This body carries a robot vacuum's drive wheel, motor and gears, and swings in a dusty housing from 25° to 3° below level. With x from the pivot toward the wheel, y up and z outboard, it meets a pivot pin stepping from 4 to 5 mm at z 22, the axle's 9 mm bush at x 82, a motor at x 24.5 (face at z 22, 10 mm boss, two M2.5 holes 16 mm apart), 2.5 mm gear pins at (36.5, −3.2), (49.1, 6.6) and (64.9, −1.1), gears from z 22.9 to 39.2 under a separate lid, and a 70 mm tyre from z 4.5 to 20.5. At full drop it meets a stop 12.5 mm wheelward of the pivot and 15 to 20 mm above it, while 40 N pulls on the tyre, and its finger holds down the lever of a wheel-drop switch, 29.4 mm wheelward of the pivot and 27 to 32 mm above it, at z 13.2 to 16.6; a spring pulls up to 38 N at (17, 26.3), z 35.8. We build 200,000 a year.

One ABS moulding holds every axis, with all bores moulded to size, so the gear centres need no machining. A 1.6 mm floor at z 22 to 23.6 divides it: motor and wheel inboard, gear case outboard, open at z 37.5 for the lid. Under the last mesh the floor is sunk to z 22, because gears starting at z 22.9 would otherwise hit it.

The eye is 22.2 mm long, to hold the arm square against the off-centre spring. It has a straight 3 mm land at each end and draft between.

A horn above the eye takes the stop. The tyre's 40 N, 74 mm from the pivot, and the spring become about 190 N there, so walls tie the horn to the eye. A fender 1.5 mm outside the tyre keeps debris off. Its shoe reaches z 3.6, 0.9 mm past the tyre's side, and rubs the housing first if the arm skews.

The part in build123d (millimetres):

```python
"""Arm."""

import functools
import math
from build123d import *

WALL = 1.6
DRAFT = 1
FINE_DRAFT = 0.6  # ribs, bosses and other fine walls
LEAD_IN = 0.3
ROOT_R = 0.5  # inside corners of the mouldings
PIVOT_Z = 16.4
ARM_L = 82
DROP = 25  # the arm's angle below level, wheel fully dropped
MOTOR_X = 24.5
PIVOT_D = (5, 4)  # outboard and inboard: the pin steps down, so that the arm's eye can be moulded with a straight land at each end
SWITCH_PRESSED = 8.1  # from the wheel-drop switch's holes to the arm's finger at full drop: the switch trips at 8.7, and its case ends at 7.3
SWITCH_X = -37.5
SPRING_PEG_AT = (17, 26.3)
SPRING_PEG_D = 3.6
SPRING_PILOT = (2.4, 2.6)  # the peg's tip, and its hole in an ear of the cover, which shuts the loop in
SPRING_LUG = [(17.4, 15.6), (16, 15.6), (15, 17.4), (15, 29.1), (20.2, 29.1), (20.2, 21.8), (25, 19)]  # its foot runs down the front of the case
SPRING_LUG_Z = (29.9, 34.9)  # it bears the lasting pull without the cover's ear
SPRING_LUG_ROOT_R = 2  # under the first coil
SPRING_EAR = (3.1, 2.2)  # radius and thickness
STAGES = [(0.5, 12, 36, 0.3, 15), (0.5, 15, 49, 0.2, 0), (0.8, 14, 30, 0.2, 0), (0.9, 10, 28, 0.35, 0)]
GEAR_ANGLES = (-15, 38)  # from the motor to gear 1, and from gear 1 to gear 2
GEAR_Z = [((35, 39), (26, 30)), ((30.9, 36), (36, 39)), ((23.3, 31.3), (31.3, 35.1))]
GEAR_WEB = 1.8
THRUST_RING = (4.6, 0.2)  # diameter and height, on the pinion's end and on the web of a compound gear
END_PLAY = 0.4
GEAR_PIN_D = 2.5
GEAR_PIN_Z = (23.6, 23.6, 19.2)
PIN_VENT_D = 1.9  # under each seat in the arm
PIN_BOSS_D = 5.4
FLOOR_Z = (22, 23.6)
SPLIT_Z = 37.5
CASE_WALL = 2
CASE_FOOT = 0.2  # draft makes the case this much wider at its floor than at the split
CASE_END_R = 18.3
CASE_FRONT = (29, 0, 15.2)
CASE_TOP_R = 15.4  # round gear 2
LOBE_BLEND = 2  # where the rear screw's lobe leaves the case
SUMP_Z = FLOOR_Z[1] - WALL  # the floor is sunk under the last mesh, for its wide teeth
SUMP_ROOM = 0.8  # round their tips
TONGUE_H = 1.1
TONGUE_PLAY = 0.08  # it keeps dust out; the dowels locate the cover
DOWELS = [(62, 17.1), (29, 17.1)]  # pegs of the cover, in a hole and a slot of the arm
DOWEL = (2.5, 3)  # diameter and length
DOWEL_HOLE = (2.6, 0.4)  # diameter, and how much longer the slot is
DOWEL_BOSS_D = 5
COVER_SCREWS = [(48.4, -12), (87.6, -16.8), (72, 15.8), (21, 16.5)]
WELL_R = 4.3
SCREW_BOSS_D = 5.2
COVER_SCREW = (2.2, 9.5, 4.2, 1.8)  # thread, length, head diameter, head height
COVER_PILOT = 0.8 * COVER_SCREW[0]
SKIRT_R = 20.5
SKIRT_Z = 16.8
FENDER_R = 38.2
FENDER_T = 1.7
FENDER_Z = 5
FENDER_ANGLES = (33, 205)
FENDER_BEAD_D = 2.6
SHOE_ANGLES = (58, 72)  # a shoe on the fender's edge bears on the arch when the spring skews the arm, and keeps the tyre off it
SHOE_Z = 3.6
SLEEVE_R = (15.4, 17.1)
SLEEVE_Z = 12
SLEEVE_RAMP_X = (24, 36)  # toward the pivot the sleeve is as deep as the yoke, which keeps the spring from skewing the arm
EYE_D = 9.4
EYE_Z = (4, 26.2)
EYE_PLAY = 0.15
EYE_LAND = 3
YOKE_Z = 6
EYE_RIB_T = 1.8
EYE_RIB_TOP = EYE_Z[1] - 0.7
EYE_WEB_X = 20  # where the webs from the eye have run into the gear case
FENDER_RIB_Y = (7.3, 8.7)  # from the motor's sleeve to the fender
STOP_X = -12.5
STOP_Z = (31.5, 36)  # the horn and the housing's stop overlap between these heights
HORN_TOP = 2.6
HORN_WALL = 1.8
FINGER_ROOT = [(11.3, 38.4), (11.5, 27), (10.4, 9.6), (14.2, 12), (14.2, 35)]
FINGER_PAD_Z = (43.4, 48.6)  # its flat face stands upright in the housing, over the lever's width
FINGER_Z = (13.2, 16.6)
MAIN_BUSH = (9, 8, 13, 2)  # outside, length, flange, flange thickness
MAIN_BUSH_Z = 17.8
MOTOR_BOSS = (10, 2)
MOTOR_SCREW_PITCH = 16
MOTOR_SCREW_PAD = (5.6, 24.2)  # diameter and top: the screw goes 2.8 into the motor's 3.4 of thread
MOTOR_SCREW_HOLE = 2.9


def seat(diameter):
    """The hole in ABS that holds a steel or bronze part of this diameter by a press fit."""
    return round(0.991 * diameter, 2)


def tan(degrees):
    return math.tan(math.radians(degrees))


def polar(radius, degrees, about=(0, 0)):
    return about[0] + radius * math.cos(math.radians(degrees)), about[1] + radius * math.sin(math.radians(degrees))


def bearing(a, b):
    return math.degrees(math.atan2(b[1] - a[1], b[0] - a[0]))


def pitch_radius(module, teeth, helix=0):
    return module * teeth / 2 / math.cos(math.radians(helix))


CENTRES = [pitch_radius(m, pinion + wheel, helix) for m, pinion, wheel, _, helix in STAGES]
MOTOR_AT = (MOTOR_X, 0)
WHEEL_AT = (ARM_L, 0)
GEAR_AT = [polar(CENTRES[0], GEAR_ANGLES[0], MOTOR_AT)]
GEAR_AT.append(polar(CENTRES[1], GEAR_ANGLES[1], GEAR_AT[0]))
LAST_SPAN = math.dist(GEAR_AT[1], WHEEL_AT)
LAST_BEND = math.degrees(math.acos((CENTRES[2] ** 2 + LAST_SPAN ** 2 - CENTRES[3] ** 2) / (2 * CENTRES[2] * LAST_SPAN)))
GEAR_AT.append(polar(CENTRES[2], bearing(GEAR_AT[1], WHEEL_AT) - LAST_BEND, GEAR_AT[1]))
GEAR_WEB_Z = [((z0 + z1 - GEAR_WEB) / 2, (z0 + z1 + GEAR_WEB) / 2) for _, (z0, z1) in GEAR_Z]
GEAR_SPAN = [(min(*pinion, *web) - THRUST_RING[1], max(*pinion, *web) + THRUST_RING[1]) for (pinion, _), web in zip(GEAR_Z, GEAR_WEB_Z)]
PIN_BOSSES = [(min(FLOOR_Z[0], z - 1), z, span[0] - END_PLAY / 2) for z, span in zip(GEAR_PIN_Z, GEAR_SPAN)]  # foot, floor of the seat, top
TONGUE_Z = SPLIT_Z + TONGUE_H
FENDER_FOOT = polar(FENDER_R - 1, FENDER_ANGLES[1], WHEEL_AT)
ARM_FRAME = Plane((0, 0, PIVOT_Z), x_dir=(-math.cos(math.radians(DROP)), 0, -math.sin(math.radians(DROP))), z_dir=(0, 1, 0)).location


def drafted(outline, z0, z1, angle=FINE_DRAFT):
    """A prism of the outline at z0 that narrows toward z1 (it widens, if the angle is negative)."""
    pull = Plane((0, 0, z0), z_dir=(0, 0, math.copysign(1, z1 - z0)))
    prisms = []
    for face in outline.faces():
        with BuildPart() as prism:
            extrude(Pos(0, 0, z0) * face, abs(z1 - z0), dir=pull.z_dir)
            draft([f for f in prism.faces() if abs(f.normal_at().Z) < 1e-6], pull, angle)
        prisms.append(prism.solid())
    return Part(prisms)


def outline(points, radii=None):
    """A polygon; radii rounds the corners with those numbers."""
    with BuildSketch() as sketch:
        with BuildLine():
            Polyline(*points, close=True)
        make_face()
        for corner, radius in (radii or {}).items():
            fillet(sketch.vertices().sort_by_distance((*points[corner], 0))[0], radius)
    return sketch.sketch


def rectangle(x0, x1, y0, y1, radius=0):
    return outline([(x0, y0), (x1, y0), (x1, y1), (x0, y1)], dict.fromkeys(range(4), radius) if radius else None)


def discs(diameter, *centres):
    with BuildSketch() as sketch:
        with Locations(*centres):
            Circle(diameter / 2)
    return sketch.sketch


def belt(*circles):
    """What a belt round these circles (x, y, radius), taken anticlockwise, encloses."""
    pairs = list(zip(circles, circles[1:] + circles[:1]))
    normals = [bearing(a, b) - math.degrees(math.acos((a[2] - b[2]) / math.dist(a[:2], b[:2]))) for a, b in pairs]
    with BuildSketch() as sketch:
        with BuildLine():
            for (a, b), leave, arrive in zip(pairs, normals, normals[-1:] + normals[:-1]):
                CenterArc(a[:2], a[2], arrive, (leave - arrive) % 360)
                Line(polar(a[2], leave, a), polar(b[2], leave, b))
        make_face()
    return sketch.sketch


def sector(centre, inner, outer, start, end):
    with BuildSketch() as sketch:
        with BuildLine():
            CenterArc(centre, outer, start, end - start)
            CenterArc(centre, inner, start, end - start)
            Line(polar(inner, start, centre), polar(outer, start, centre))
            Line(polar(inner, end, centre), polar(outer, end, centre))
        make_face()
    return sketch.sketch


def along_y(side, y0, y1):
    """A side outline (x, z), from y0 to y1."""
    with BuildPart() as prism:
        with BuildSketch(Plane.XZ.offset(-y0)):
            add(side)
        extrude(amount=y0 - y1)
    return prism.part


def turned(points, at=(0, 0), radii=None):
    """A section (radius, z), revolved about an upright axis."""
    with BuildPart() as body:
        with BuildSketch(Plane.XZ):
            add(outline(points, radii))
        revolve(axis=Axis.Z)
    return Pos(*at) * body.solid()


def hollow(outline, mouth, floor):
    """A drafted pocket, rounded where its walls meet its floor."""
    with BuildPart() as pocket:
        add(drafted(outline, mouth, floor))
        fillet(pocket.edges().group_by(Axis.Z)[-(floor > mouth)], ROOT_R)
    return pocket.part


def bore(diameter, mouth, end, at=(0, 0), both=False):
    """A hole from its mouth to its end, with a lead-in at the mouth, or at both ends."""
    r, way = diameter / 2, math.copysign(LEAD_IN, end - mouth)
    far = [(r, end - way), (r + LEAD_IN, end)] if both else [(r, end)]
    return turned([(0, mouth), (r + LEAD_IN, mouth), (r, mouth + way), *far, (0, end)], at)


def cored(diameter, mouth, end, at=(0, 0)):
    """A moulded hole with draft, of this diameter half way down, with a lead-in."""
    r, way, lean = diameter / 2, math.copysign(LEAD_IN, end - mouth), abs(end - mouth) / 2 * tan(FINE_DRAFT)
    return turned([(0, mouth), (r + lean + LEAD_IN, mouth), (r + lean, mouth + way), (r - lean, end), (0, end)], at)


def ring_wall(inner, outer, root, tip, at=(0, 0)):
    """A round wall with draft on both faces."""
    lean = abs(tip - root) * tan(DRAFT)
    return turned([(inner, root), (outer, root), (outer - lean, tip), (inner + lean, tip)], at)


def inset(sketch, by):
    return Sketch([Face(sketch.face().outer_wire().offset_2d(-by, kind=Kind.INTERSECTION))]) if by else sketch


@functools.cache
def case_outline(less):
    """The outline of the gear case, less so much all round."""
    smaller = lambda x, y, r: (x, y, r - less)
    end, front = smaller(*WHEEL_AT, CASE_END_R), smaller(*CASE_FRONT)
    wells = [smaller(*at, WELL_R) for at in COVER_SCREWS]
    with BuildSketch() as sketch:
        add(belt(end, front))
        add(belt(wells[2], smaller(*GEAR_AT[1], CASE_TOP_R), wells[3], smaller(*CASE_FRONT[:2], CASE_FRONT[2] - 0.1)))
        add(discs(2 * wells[1][2], wells[1][:2]))
        if less <= 0:
            fillet([v for v in sketch.vertices() if math.isclose(math.dist((v.X, v.Y), COVER_SCREWS[1]), wells[1][2], abs_tol=1e-4)
                    and v.X < COVER_SCREWS[1][0] + wells[1][2] - 1e-4], LOBE_BLEND + less)
    return sketch.sketch


def on_arm(x, z):
    """A point of the housing's side view (x from the pivot, negative toward the wheel; z up, with the pivot at PIVOT_Z), in the arm's frame at full drop."""
    return tuple((ARM_FRAME.inverse() * Pos(x, 0, z)).position)[:2]


def yoke_outline(less):
    return belt((0, 0, EYE_D / 2 - less), (*MOTOR_AT, SLEEVE_R[1] - less))


def web_outline(less):
    """From the eye to the gear case, on the outboard side of the floor."""
    return belt((0, 0, EYE_D / 2 - less), (*CASE_FRONT[:2], CASE_FRONT[2] - less))


def horn_outline():
    """The arm's half of the drop stop: its rear face lies on the housing's stop at full drop."""
    face = lambda z: (STOP_X + (z - STOP_Z[0]) * tan(FINE_DRAFT), z)
    corners = [face(PIVOT_Z - 3), face(STOP_Z[1]), (STOP_X + HORN_TOP, STOP_Z[1]), polar(EYE_D / 2 - 0.3, 40, (0, PIVOT_Z)), (0, PIVOT_Z - 3)]
    return outline([on_arm(*corner) for corner in corners], {1: ROOT_R, 2: 1})


def horn_walls():
    horn = horn_outline()
    return horn - inset(horn, HORN_WALL)


def finger_outline():
    pad = [on_arm(SWITCH_X + SWITCH_PRESSED, z) for z in FINGER_PAD_Z]
    return outline([*FINGER_ROOT, *pad, on_arm(SWITCH_X + SWITCH_PRESSED + 1.6, FINGER_PAD_Z[1])], {0: 3, 4: 2, 5: 1, 6: 0.7, 7: 0.7})


def sump_outline(more):
    return belt(*[(*at, gear_radii(*teeth)[2] + SUMP_ROOM + more) for at, teeth in ((WHEEL_AT, wheel_of(3)), (GEAR_AT[2], pinion_of(3)))])


def spring_lug():
    """With the peg for the spring's front loop."""
    (low, top), r, pilot, tip = SPRING_LUG_Z, SPRING_PEG_D / 2, SPRING_PILOT[0] / 2, SPLIT_Z + SPRING_EAR[1] - 0.2
    with BuildPart() as lug:
        add(drafted(outline(SPRING_LUG, {3: 1.8, 4: 2.6, 5: SPRING_LUG_ROOT_R}) - case_outline(CASE_WALL / 2 + 0.3), low, top))
        add(turned([(0, top), (r, top), (r - 0.03, SPLIT_Z - 0.1), (pilot, SPLIT_Z - 0.1), (pilot, tip - LEAD_IN), (pilot - LEAD_IN, tip), (0, tip)], SPRING_PEG_AT))
    return lug.part


def fender_shoe():
    """It carries the fender's wall on past the side of the tyre; its edges are chamfered, to slide."""
    with BuildPart() as shoe:
        add(drafted(sector(WHEEL_AT, FENDER_R - FENDER_T, FENDER_R, *SHOE_ANGLES), FLOOR_Z[1], SHOE_Z))
        chamfer(shoe.edges().group_by(Axis.Z)[0], LEAD_IN)
    return shoe.part


def dowel_hole(at, longer):
    """A hole or slot with a lead-in, cored on down its boss."""
    r, floor = DOWEL_HOLE[0] / 2, TONGUE_Z - DOWEL[1]
    shape = belt(*[(at[0] + way * longer / 2, at[1], r) for way in (-1, 1)]) if longer else discs(2 * r, at)
    with BuildPart() as hole:
        with BuildSketch(Plane.XY.offset(floor)):
            add(shape)
        extrude(amount=DOWEL[1] - LEAD_IN)
        add(drafted(shape, TONGUE_Z - LEAD_IN, TONGUE_Z, -45))
        add(drafted(discs(DOWEL[0] - 0.2, at), floor, FLOOR_Z[1] + 2))
    return hole.part


def eye_bore():
    """A straight land at each end, and draft between them."""
    (r, tip), (z0, z1) = ((d + EYE_PLAY) / 2 for d in PIVOT_D), EYE_Z
    low, high = z0 + EYE_LAND, z1 - EYE_LAND
    lean = (high - low) * tan(FINE_DRAFT)
    return turned([(0, z0), (tip + LEAD_IN, z0), (tip, z0 + LEAD_IN), (tip, low), (r - lean, low + 0.5), (r, high), (r, z1 - LEAD_IN), (r + LEAD_IN, z1), (0, z1)])


def pin_vent(at, foot, top):
    return drafted(discs(PIN_VENT_D, at), foot, top, -FINE_DRAFT)


@functools.cache
def make_arm():
    low, floor = FLOOR_Z
    start, end = FENDER_ANGLES
    bead = polar(FENDER_R - 0.1, start + 2, WHEEL_AT)
    with BuildPart() as arm:
        # floor, with the shield over the hub, the fender's side, the web to the pivot and the horn's
        with BuildSketch(Plane.XY.offset(low)):
            add(case_outline(-CASE_FOOT))
            add(discs(2 * SKIRT_R, WHEEL_AT))
            add(yoke_outline(0))
            add(rectangle(MOTOR_X, FENDER_FOOT[0] + 1, -SLEEVE_R[1], 0))
            add(horn_outline())
        extrude(amount=floor - low)
        add(drafted(sector(WHEEL_AT, SKIRT_R - 2, FENDER_R, start, end) + discs(FENDER_BEAD_D, bead), floor, low))
        # gear case, with its tongue, its sump, and the bosses for the cover's screws and dowels
        add(drafted(case_outline(-CASE_FOOT), floor, SPLIT_Z, 0.8))
        add(drafted(case_outline(CASE_WALL / 2 + TONGUE_PLAY) - discs(2 * WELL_R + 0.3, *COVER_SCREWS), SPLIT_Z, TONGUE_Z))
        add(hollow(case_outline(CASE_WALL), TONGUE_Z, floor), mode=Mode.SUBTRACT)
        add(drafted(sump_outline(WALL), low, SUMP_Z - WALL, DRAFT))
        add(drafted(sump_outline(0), floor, SUMP_Z, DRAFT), mode=Mode.SUBTRACT)
        add(drafted(discs(SCREW_BOSS_D, *COVER_SCREWS), SPLIT_Z, floor, -FINE_DRAFT))
        for at in COVER_SCREWS:
            add(cored(COVER_PILOT, SPLIT_Z, floor + 2, at), mode=Mode.SUBTRACT)
        add(drafted(discs(DOWEL_BOSS_D, *DOWELS), TONGUE_Z, floor, -FINE_DRAFT))
        add([dowel_hole(at, longer) for at, longer in zip(DOWELS, (0, DOWEL_HOLE[1]))], mode=Mode.SUBTRACT)
        add(spring_lug())
        # wheel side: fender with its bead and shoe, skirt, motor sleeve, ribs and finger
        add(drafted(sector(WHEEL_AT, FENDER_R - FENDER_T, FENDER_R, start, end) + discs(FENDER_BEAD_D, bead), floor, FENDER_Z))
        add(fender_shoe())
        add(ring_wall(SKIRT_R - WALL, SKIRT_R, low, SKIRT_Z, WHEEL_AT))
        ramp = outline([(SLEEVE_RAMP_X[0], 0), (ARM_L, 0), (ARM_L, SLEEVE_Z), (SLEEVE_RAMP_X[1], SLEEVE_Z), (SLEEVE_RAMP_X[0], YOKE_Z)])
        add(ring_wall(*SLEEVE_R, low, YOKE_Z, MOTOR_AT) - along_y(ramp, -FENDER_R, FENDER_R))
        add(drafted(rectangle(MOTOR_X + 14.2, ARM_L - FENDER_R + 1.8, *FENDER_RIB_Y), low, SLEEVE_Z + 1))
        add(drafted(rectangle(MOTOR_X + 4, FENDER_FOOT[0], -SLEEVE_R[1] + 0.1, -SLEEVE_R[1] + 0.1 + WALL), low, SLEEVE_Z + 0.2))
        add(drafted((yoke_outline(0.2) - yoke_outline(0.2 + WALL)) & rectangle(-1, MOTOR_X / 2, -SLEEVE_R[1], SLEEVE_R[1]), low, YOKE_Z))
        finger = finger_outline()
        add(drafted(finger, FINGER_Z[1], FINGER_Z[0]))
        add(drafted(finger & yoke_outline(0.1), low, FINGER_Z[1]))
        # pivot eye, its webs, and the horn of the drop stop
        add(drafted(discs(EYE_D, (0, 0)), low, EYE_Z[0]))
        add(drafted(discs(EYE_D, (0, 0)), floor, EYE_Z[1]))
        add(drafted(rectangle(EYE_D / 2 - 1, CASE_FRONT[0] - CASE_FRONT[2] + 1, -EYE_RIB_T / 2, EYE_RIB_T / 2), floor, EYE_RIB_TOP))
        add(drafted((web_outline(0.2) - web_outline(0.2 + WALL) - case_outline(CASE_WALL / 2)) & rectangle(-1, EYE_WEB_X, -SLEEVE_R[1], SLEEVE_R[1]), floor, EYE_RIB_TOP))
        add(drafted(horn_walls() - yoke_outline(1), low, YOKE_Z))
        add(drafted(horn_walls() - web_outline(1), floor, EYE_RIB_TOP))
        add(eye_bore(), mode=Mode.SUBTRACT)
        # seats of the gear pins
        for at, (foot, z, top) in zip(GEAR_AT, PIN_BOSSES):
            add(drafted(discs(PIN_BOSS_D, at), floor if top > floor else SUMP_Z, top))
            if foot < low:
                add(drafted(discs(PIN_BOSS_D, at), SUMP_Z - WALL, foot))
            add([bore(seat(GEAR_PIN_D), top, z, at), pin_vent(at, foot, z)], mode=Mode.SUBTRACT)
        # seat of the axle's bush
        add(drafted(discs(MAIN_BUSH[2], WHEEL_AT), SUMP_Z, MAIN_BUSH_Z))
        add(drafted(discs(MAIN_BUSH[0] + 2 * WALL, WHEEL_AT), SUMP_Z, floor))
        add(bore(seat(MAIN_BUSH[0]), MAIN_BUSH_Z, floor, WHEEL_AT), mode=Mode.SUBTRACT)
        # motor face of size 385: a 10 mm boss and two M2.5 threads 16 mm apart
        add(bore(MOTOR_BOSS[0] + 0.1, low, floor, MOTOR_AT), mode=Mode.SUBTRACT)
        screws = [(MOTOR_X, way * MOTOR_SCREW_PITCH / 2) for way in (-1, 1)]
        add(drafted(discs(MOTOR_SCREW_PAD[0], *screws), floor, MOTOR_SCREW_PAD[1], DRAFT))
        with Locations(*[(*at, MOTOR_SCREW_PAD[1]) for at in screws]):
            Hole(MOTOR_SCREW_HOLE / 2, MOTOR_SCREW_PAD[1] - low)
    return arm.part


def gear_radii(module, teeth, shift, helix=0):
    """Root, pitch and tip radius."""
    r = pitch_radius(module, teeth, helix)
    return r - module * (1.25 - shift), r, r + module * (1 + shift)


def pinion_of(stage):
    module, teeth, _, shift, helix = STAGES[stage]
    return module, teeth, shift, helix


def wheel_of(stage):
    module, _, teeth, shift, helix = STAGES[stage]
    return module, teeth, -shift, -helix


result = make_arm()
```
